Two of these, one turned half round, enclose an indoor current transformer tested at 3 kV; 12,000 are needed a year. From the base's middle at the parting plane, the shell holds a coil 247.4 x 115.4 x 39 mm, centred 67.5 up, on foam 3.5 thick at each face, and a window sleeve with a neck 208.4 x 68.4 and end rims 210 x 70 x 1.5, flush with faces 25 out. Above, it carries two terminal plates 2 thick, tops at 139, reaching 6 to 25.1 sideways, with M5 screws 18.5 sideways and 5.2 out, tightened to 2 N m; wires 3.9 across enter over the plates. An 11 mm pivot with a 14 mm flange pushes up with 20 N under a roof at 149.2, turning a cover 90 degrees and two contact dimples on a 9 mm radius, at 139. L-shaped foot sockets, 34 x 10 x 2, go 5 deep at each corner, and 12 deep in the 10 mm of each leg next to the corner.

The shell must insulate, locate many parts and close on its own twin, so it is injection moulded in PA6 V0 with 2 mm walls. Everything that mates across the seam has its tongue or hook on one side and its groove or catch on the other. One mould then makes both halves.

Five hooks, 9 mm long and 1.3 thick with 0.7 barbs, bend 1.9% as they snap. One sits under the roof, where the pivot pushes up. Ribs with 20 degree noses guide the coil in and leave it 0.5 mm play.

The sleeve's rim lies in a groove 1.5 deep, backed by a 2 mm collar. The foot sockets stand in bosses in the corners, outside the coil. Roof openings lie on the seam, so each shell moulds half of the pivot bearing. Screwdriver slots 7.5 wide keep the 9.5 mm screw heads inside. A deck level with the terminals carries the dimples, with a 45 degree groove that holds the cover closed.

The model, in build123d:

```python
"""Shell."""

from math import radians, tan
from build123d import *

DRAFT, PLAY, FIT = 0.5, 0.2, 0.3
MARK_DEEP = 0.3
CASE_W, CASE_H, CASE_D, CASE_R, EDGE_R = 260, 135, 50, 2.5, 1
WALL = 2
AXIS_Z = CASE_H / 2
ROOM_W, ROOM_H, ROOM_D = CASE_W - 2 * WALL, CASE_H - 2 * WALL, CASE_D / 2 - WALL
ROOM_R, FLOOR_R = 1, 0.6
STEP_T, STEP_H, STEP_TAPER = 1, 2, 3  # stepped seam
HOOK_X, HOOK_W, HOOK_T, HOOK_L = (38, 106), 6, 1.4, 9  # snap hooks inside the top and bottom walls
BARB, BARB_L, BARB_LAND = 0.7, 2.5, 0.5
RIB_T, RIB_PITCH, RIB_H, RIB_PLAY = 1.2, 60, 22.5, 0.5  # ribs that centre the coil and back the seam's tongue
NOSE_H, NOSE_ANGLE = 6, 20  # their lead-in for the coil
FOOT_SLOT, FOOT_SHORT, FOOT_LONG = 2, 10, 34  # L-shaped pockets for plug-in feet
FOOT_DEEP, FOOT_SHALLOW, FOOT_WALL = 12, 5, 1.2
PIP_D, PIP_H, PIP_OFF, PIP_PITCH_X, PIP_PITCH_Z = 2, 0.4, 8, 51, 20
FIELD_W, FIELD_H, FIELD_Z = 17, 8, 16  # polarity field
GATE_WELL, GATE_D, GATE_Z = 5, 3, 21.5
WINDOW_W = 205
WINDOW_H = 65
SLEEVE_WALL, GROOVE_W, GROOVE_DEEP = 2.5, 1.4, 1.5
SLEEVE_W, SLEEVE_H, SLEEVE_R = WINDOW_W + 2 * SLEEVE_WALL, WINDOW_H + 2 * SLEEVE_WALL, 2
SWAGE = 0.8
SEAT_W, SEAT_H = SLEEVE_W - 2 * SWAGE, SLEEVE_H - 2 * SWAGE
HEAD_W, HEAD_D, HEAD_TOP, HEAD_BLEND = 56, 31, 151.2, 0.6
ROOF_Z = HEAD_TOP - WALL
POLE_X, ENTRY_W, ENTRY_H, ENTRY_Z = 20, 10, 4.4, 139
PANEL_X, PANEL_Z, PANEL_H, PANEL_DEEP = 12.5, 137, 7.5, 1.5
FACE_Y = HEAD_D / 2 - PANEL_DEEP
POLE_FIELD, POLE_FIELD_X, POLE_FIELD_Z = 5, 8, 141
SEAL_D, SEAL_X, SEAL_Z = 1.8, 26, 149.2
SCOOP, LEDGE_DEEP = 1.4, 0.7  # the bevel beside the cover's waist, and the ledge under its side skirt
ACCESS_X, ACCESS_W, ACCESS_L, ACCESS_BREAK = 19, 7.5, 19, 0.5  # screwdriver openings
CHAMBER_IN, CHAMBER_OUT, CHAMBER_TOP, CHAMBER_D = 13.5, 25.3, 149.7, FACE_Y - WALL
EAVE, EAVE_Z, PARTITION, SHELF = 1.8, 144.6, 1.2, 1.5
TONGUE_T, TONGUE_H, TONGUE_TOP = 0.8, 3, 147.4  # tongue and groove in the end walls, for 9 of creepage
HEAD_HOOK_X, HEAD_HOOK_W = 9.4, 3.5  # a snap hook under the roof
SLOT_PLAY = 0.4  # over a terminal's thickness, at the seam
NICHE_W, DECK_T, RAMP_L, RAMP_H = 21, 2.5, 2.8, 1.4  # the bridge's room and its decks
COVER_TOP = 153
COVER_H = 6.5
SKIRT_Z = COVER_TOP - COVER_H
LIP_X = 27.3
LIP_L = 12
LIP_T = 1
RUN_X, RUN_Z, RUN_H = LIP_X - FIT, SKIRT_Z - FIT, LIP_T + 2 * FIT
WAIST_L = 27
PIVOT_D = 11
CORE_W = 222
CORE_H = 90
CORE_BUILD = 9
CAP_WALL = 1.2
TAPE = 0.5
LAYER = 2
COIL_SKIN = CAP_WALL + LAYER + TAPE
COIL_W, COIL_H = CORE_W + 2 * (CORE_BUILD + COIL_SKIN), CORE_H + 2 * (CORE_BUILD + COIL_SKIN)
TERMINAL_T = 2
TERMINAL_IN = 6
DIMPLE_D = 1.5
DETENT = 0.8
DETENT_D = DIMPLE_D + 2 * DETENT
SEAM = Plane.XZ
AXIS = SEAM.shift_origin((0, 0, AXIS_Z))
FACE = AXIS.offset(CASE_D / 2)
FOOTED, HUNG = (Align.CENTER, Align.MIN), (Align.CENTER, Align.MAX)
TOP_HOOKS = [(Location((-x, STEP_H, CASE_H - WALL)), HOOK_W, ROOM_D + STEP_H, BARB + PLAY / 2) for x in HOOK_X]
BOTTOM_HOOKS = [(Location((-x, STEP_H, WALL), (0, 180, 0)), HOOK_W, ROOM_D + STEP_H, WALL) for x in HOOK_X]
HEAD_HOOK = Location((-HEAD_HOOK_X, 0, ROOF_Z)), HEAD_HOOK_W, FACE_Y, WALL


def corner_ells(short, long, width):
    """An L in each corner of the shell's room."""
    with BuildSketch() as ells:
        with Locations((ROOM_W / 2 - PLAY, ROOM_H / 2 - PLAY)):
            Rectangle(short, width, align=Align.MAX)
            Rectangle(width, long, align=Align.MAX)
        mirror(about=Plane.YZ)
        mirror(about=Plane.XZ)
    return ells.sketch


def head_room():
    """What is hollow in a shell's head: two terminal chambers and the bridge's room between them."""
    floor, seat = CASE_H - 2 * WALL, ENTRY_Z - TERMINAL_T - PLAY / 2
    with BuildPart() as room:
        with BuildSketch(SEAM):
            Polygon((CHAMBER_IN, floor), (CHAMBER_OUT - SHELF, floor), (CHAMBER_OUT - SHELF, seat), (CHAMBER_OUT, seat),
                    (CHAMBER_OUT, EAVE_Z), (CHAMBER_OUT - EAVE, EAVE_Z + EAVE), (CHAMBER_OUT - EAVE, CHAMBER_TOP),
                    (CHAMBER_IN, CHAMBER_TOP), align=None)
            with Locations((0, floor)):
                Rectangle(CHAMBER_IN - PARTITION, ROOF_Z - floor, align=Align.MIN)
            with Locations((0, seat)):
                Rectangle(CHAMBER_OUT, TERMINAL_T + SLOT_PLAY, align=Align.MIN)
            mirror(about=Plane.YZ)
        extrude(amount=CHAMBER_D, taper=DRAFT)
        with BuildSketch(SEAM.offset(CHAMBER_D)), Locations((0, ROOF_Z - PLAY)):  # the wall is cored between the panels
            Rectangle(NICHE_W, ROOF_Z - PLAY - CASE_H, align=HUNG)
            Rectangle(2 * (CHAMBER_IN - PARTITION - PLAY), ROOF_Z - PLAY - SKIRT_Z, align=HUNG)
        extrude(amount=PANEL_DEEP)
        # wall behind the cover's sweep
        with BuildSketch(Plane.XY.offset(RUN_Z - PARTITION)):
            Rectangle(HEAD_W, HEAD_D, align=Align.MAX)
            Circle(HEAD_W / 2 - WALL, mode=Mode.SUBTRACT)
        extrude(amount=COVER_H, mode=Mode.SUBTRACT)
    return room.part


def seam_band(inside, outside, wide):
    """The seam's tongue or groove on the right: a step along the case's wall, and a band up the middle of the head's end wall."""
    x, top = (CHAMBER_OUT + HEAD_W / 2) / 2, ROOM_H / 2
    with BuildSketch() as step:
        RectangleRounded(ROOM_W + 2 * outside, ROOM_H + 2 * outside, ROOM_R + outside)
        RectangleRounded(ROOM_W + 2 * inside, ROOM_H + 2 * inside, ROOM_R + inside, mode=Mode.SUBTRACT)
        Rectangle(2 * x, CASE_H, align=FOOTED, mode=Mode.SUBTRACT)
        split(bisect_by=Plane.YZ.offset(inside))
    with BuildSketch() as band:
        with BuildLine():
            knee = EAVE_Z + FIT - AXIS_Z
            FilletPolyline((x, top + inside), (x, knee), (x - EAVE, knee + EAVE), (x - EAVE, TONGUE_TOP - AXIS_Z - inside), radius=TONGUE_T)
        trace(line_width=wide)
    return step.sketch, band.sketch


def hook(wide, foot):
    """A snap hook that points across the seam, along y, with its barb toward the wall."""
    tip, gap, slope = HOOK_L + BARB_L, PLAY / 2, tan(radians(DRAFT))
    with BuildPart() as arm:
        with BuildSketch(Plane.YZ):
            Polygon((-foot, FIT), (-foot, -HOOK_T - slope * foot), (tip, slope * tip - HOOK_T), (tip, -FIT),
                    (HOOK_L + BARB_LAND, BARB), (HOOK_L, BARB), (HOOK_L, -gap), (0, -gap), (0, FIT), align=None)
        extrude(amount=wide, both=True)
        with BuildSketch(SEAM.offset(foot)):
            Rectangle(wide + 2 * slope * foot, 4 * HOOK_T)
        extrude(amount=-foot - tip, taper=DRAFT, mode=Mode.INTERSECT)
    return arm.part


def catch(root, wide, span):
    """The room for the other shell's barb, over a span through the wall."""
    room = Box(wide + 2 * PLAY, BARB_L + FIT, span[1] - span[0], align=(*FOOTED, Align.MIN), mode=Mode.PRIVATE)
    return Rot(Z=180) * root * Pos(0, HOOK_L - PLAY / 2, span[0]) * room


with BuildPart() as shell:
    with BuildSketch(AXIS):
        RectangleRounded(CASE_W, CASE_H, CASE_R)
    extrude(amount=CASE_D / 2, taper=DRAFT)
    fillet(shell.faces().sort_by(Axis.Y)[0].edges(), EDGE_R)
    with BuildSketch(SEAM), Locations((0, CASE_H - WALL)):
        Rectangle(HEAD_W, HEAD_TOP - CASE_H + WALL, align=FOOTED)
    extrude(amount=HEAD_D / 2, taper=DRAFT)
    fillet(shell.edges(Select.NEW).filter_by(lambda e: e.center().Y < -1), HEAD_BLEND)
    with BuildSketch(AXIS):
        RectangleRounded(ROOM_W, ROOM_H, ROOM_R)
    extrude(amount=ROOM_D, taper=DRAFT, mode=Mode.SUBTRACT)
    fillet(shell.edges().filter_by_position(Axis.Y, -ROOM_D - 0.01, -ROOM_D + 0.01), FLOOR_R)
    add(head_room(), mode=Mode.SUBTRACT)

    # ribs round the coil, with sloped noses
    with BuildSketch(AXIS.offset(ROOM_D)):
        with GridLocations(RIB_PITCH, 1, 4, 1):
            Rectangle(RIB_T, ROOM_H + WALL)
        with GridLocations(1, RIB_PITCH / 2, 1, 2):
            Rectangle(ROOM_W + WALL, RIB_T)
        Rectangle(COIL_W + 2 * RIB_PLAY, COIL_H + 2 * RIB_PLAY, mode=Mode.SUBTRACT)
    extrude(amount=-RIB_H, taper=DRAFT)
    with BuildSketch(AXIS):
        nose = RIB_PLAY + NOSE_H * tan(radians(NOSE_ANGLE))
        Rectangle(COIL_W + 2 * nose, COIL_H + 2 * nose)
    extrude(amount=NOSE_H, taper=NOSE_ANGLE, mode=Mode.SUBTRACT)

    # the seam: grooves and catches on the right take the other shell's tongues and hooks
    for groove, deep in zip(seam_band(-PLAY / 2, STEP_T, TONGUE_T + PLAY), (STEP_H, TONGUE_H)):
        with BuildSketch(AXIS):
            add(groove)
        extrude(amount=deep + PLAY, mode=Mode.SUBTRACT)
    for tongue, high, taper in zip(seam_band(0, STEP_T - PLAY / 2, TONGUE_T), (STEP_H, TONGUE_H), (STEP_TAPER, DRAFT)):
        with BuildSketch(AXIS):
            add(mirror(tongue, Plane.YZ, mode=Mode.PRIVATE))
        extrude(amount=-high, taper=taper)
    for root, wide, foot, deep in (*TOP_HOOKS, *BOTTOM_HOOKS, HEAD_HOOK):
        add(root * hook(wide, foot))
        add(catch(root, wide, (-FIT, deep)), mode=Mode.SUBTRACT)

    # pockets for the feet, each in a boss
    for long, deep in ((FOOT_LONG, FOOT_SHALLOW), (FOOT_SHORT, FOOT_DEEP)):
        with BuildSketch(AXIS.offset(ROOM_D)):
            offset(corner_ells(FOOT_SHORT, long, FOOT_SLOT), FOOT_WALL)
        extrude(amount=WALL - deep - FOOT_WALL, taper=DRAFT)
    for long, deep in ((FOOT_LONG, FOOT_SHALLOW), (FOOT_SHORT, FOOT_DEEP)):
        with BuildSketch(FACE):
            add(corner_ells(FOOT_SHORT, long, FOOT_SLOT))
        extrude(amount=-deep, taper=DRAFT, mode=Mode.SUBTRACT)

    # seat for the sleeve, sunk in a groove
    with BuildSketch(AXIS.offset(ROOM_D)):
        RectangleRounded(SLEEVE_W + 2 * (GROOVE_W + WALL), SLEEVE_H + 2 * (GROOVE_W + WALL), SLEEVE_R + WALL)
    extrude(amount=-GROOVE_DEEP)
    with BuildSketch(FACE):
        RectangleRounded(SLEEVE_W + 2 * GROOVE_W, SLEEVE_H + 2 * GROOVE_W, SLEEVE_R)
    extrude(amount=-GROOVE_DEEP, mode=Mode.SUBTRACT)
    with BuildSketch(FACE):
        RectangleRounded(SEAT_W + FIT, SEAT_H + FIT, SLEEVE_R - SWAGE)
    extrude(amount=-2 * WALL, mode=Mode.SUBTRACT)

    # polarity field, gate mark and pips
    with BuildSketch(SEAM.offset(CASE_D / 2)):
        with Locations((0, FIELD_Z)):
            Rectangle(FIELD_W, FIELD_H)
        with Locations((0, GATE_Z)):
            Circle(GATE_WELL / 2)
    extrude(amount=-MARK_DEEP, mode=Mode.SUBTRACT)
    with BuildSketch(FACE):
        with GridLocations(PIP_PITCH_X, WINDOW_H + 2 * PIP_OFF, 4, 2):
            Circle(PIP_D / 2)
        with GridLocations(WINDOW_W + 2 * PIP_OFF, PIP_PITCH_Z, 2, 3):
            Circle(PIP_D / 2)
    extrude(amount=PIP_H, taper=45)
    with BuildSketch(SEAM.offset(CASE_D / 2 - MARK_DEEP)), Locations((0, GATE_Z)):
        Circle(GATE_D / 2)
    extrude(amount=MARK_DEEP + PIP_H)

    # the head's face: sunk panels with the wire entries, pole fields, seal holes
    with BuildSketch(SEAM.offset(FACE_Y)):
        with Locations((PANEL_X, PANEL_Z)):
            Rectangle(HEAD_W / 2, PANEL_H, align=Align.MIN)
        mirror(about=Plane.YZ)
    extrude(amount=WALL, mode=Mode.SUBTRACT)
    with BuildSketch(SEAM.offset(FACE_Y)), Locations((-POLE_X, ENTRY_Z), (POLE_X, ENTRY_Z)):
        Rectangle(ENTRY_W, ENTRY_H, align=FOOTED)
    extrude(amount=-WALL, mode=Mode.SUBTRACT)
    with BuildSketch(SEAM.offset(HEAD_D / 2)), Locations((-POLE_FIELD_X, POLE_FIELD_Z), (POLE_FIELD_X, POLE_FIELD_Z)):
        Rectangle(POLE_FIELD, POLE_FIELD)
    extrude(amount=-MARK_DEEP, mode=Mode.SUBTRACT)
    with BuildSketch(SEAM.offset(HEAD_D / 2)), Locations((-SEAL_X, SEAL_Z), (SEAL_X, SEAL_Z)):
        Circle(SEAL_D / 2)
    extrude(amount=-HEAD_D / 2, taper=DRAFT, mode=Mode.SUBTRACT)
    with BuildSketch(Plane.XY.offset(HEAD_TOP)), Locations((0, SCOOP - HEAD_D / 2)):
        Rectangle(WAIST_L, 4 * SCOOP, align=HUNG)
    extrude(amount=-SCOOP, taper=45, mode=Mode.SUBTRACT)
    with BuildSketch(SEAM.offset(FACE_Y - LEDGE_DEEP)), Locations((-WAIST_L / 2, RUN_Z)):
        Rectangle(HEAD_W / 2, RUN_Z - PANEL_Z - PANEL_H, align=Align.MAX)
    extrude(amount=2 * WALL, mode=Mode.SUBTRACT)

    # room for the cover's skirts to swing, and the grooves for its lips
    with BuildSketch(Plane.XY.offset(RUN_Z)):
        Rectangle(HEAD_W, HEAD_D, align=Align.MAX)
        Circle(HEAD_W / 2 - PLAY / 2, mode=Mode.SUBTRACT)
        Polygon((-HEAD_W, -FACE_Y), (-HEAD_W, -HEAD_D), (HEAD_D / 2 - FACE_Y + 2 * PLAY, -HEAD_D),
                (2 * PLAY - HEAD_D / 2, -FACE_Y), align=None)
    extrude(amount=COVER_H, mode=Mode.SUBTRACT)
    with BuildSketch(Plane.XY.offset(RUN_Z)):
        Rectangle(HEAD_W, HEAD_D, align=Align.MAX)
        Circle(RUN_X, mode=Mode.SUBTRACT)
        with Locations((RUN_X, 0)):
            Rectangle(WALL, LIP_L + 2 * WALL, align=(Align.MIN, Align.CENTER))
    extrude(amount=RUN_H, mode=Mode.SUBTRACT)

    # the roof's openings: half the pivot bearing and half of each screwdriver slot
    with BuildSketch(Plane.XY.offset(HEAD_TOP)):
        Circle((PIVOT_D + FIT) / 2)
        with GridLocations(2 * ACCESS_X, 1, 2, 1):
            SlotOverall(ACCESS_L, ACCESS_W, rotation=90)
    extrude(amount=-WALL - FIT, mode=Mode.SUBTRACT)
    with BuildSketch(Plane.XY.offset(HEAD_TOP)), GridLocations(2 * ACCESS_X, 1, 2, 1):
        SlotOverall(ACCESS_L + 2 * ACCESS_BREAK, ACCESS_W + 2 * ACCESS_BREAK, rotation=90)
    extrude(amount=-2 * ACCESS_BREAK, taper=45, mode=Mode.SUBTRACT)

    # deck for the bridge, with the detent groove of the closed cover, on two ribs that also carry the terminals
    with BuildSketch(SEAM.offset(HEAD_D / 2 - WALL)):
        with Locations((0, ENTRY_Z)):
            Rectangle(2 * (TERMINAL_IN - PLAY), DECK_T, align=HUNG)
            Trapezoid(DETENT_D, DETENT, 45, rotation=180, align=FOOTED, mode=Mode.SUBTRACT)
        with Locations((0, ENTRY_Z - TERMINAL_T)), GridLocations(2 * TERMINAL_IN, 1, 2, 1):
            Rectangle(WALL, 2 * WALL, align=HUNG)
    extrude(amount=PLAY + WALL - HEAD_D / 2, taper=DRAFT)
    with BuildSketch(Plane.YZ), Locations((-PLAY, ENTRY_Z)):  # a ramp lifts the bridge as the case closes
        Polygon((0, 0), (-RAMP_L, 0), (0, -RAMP_H), align=None)
    extrude(amount=TERMINAL_IN, both=True, mode=Mode.SUBTRACT)

result = shell.part
```
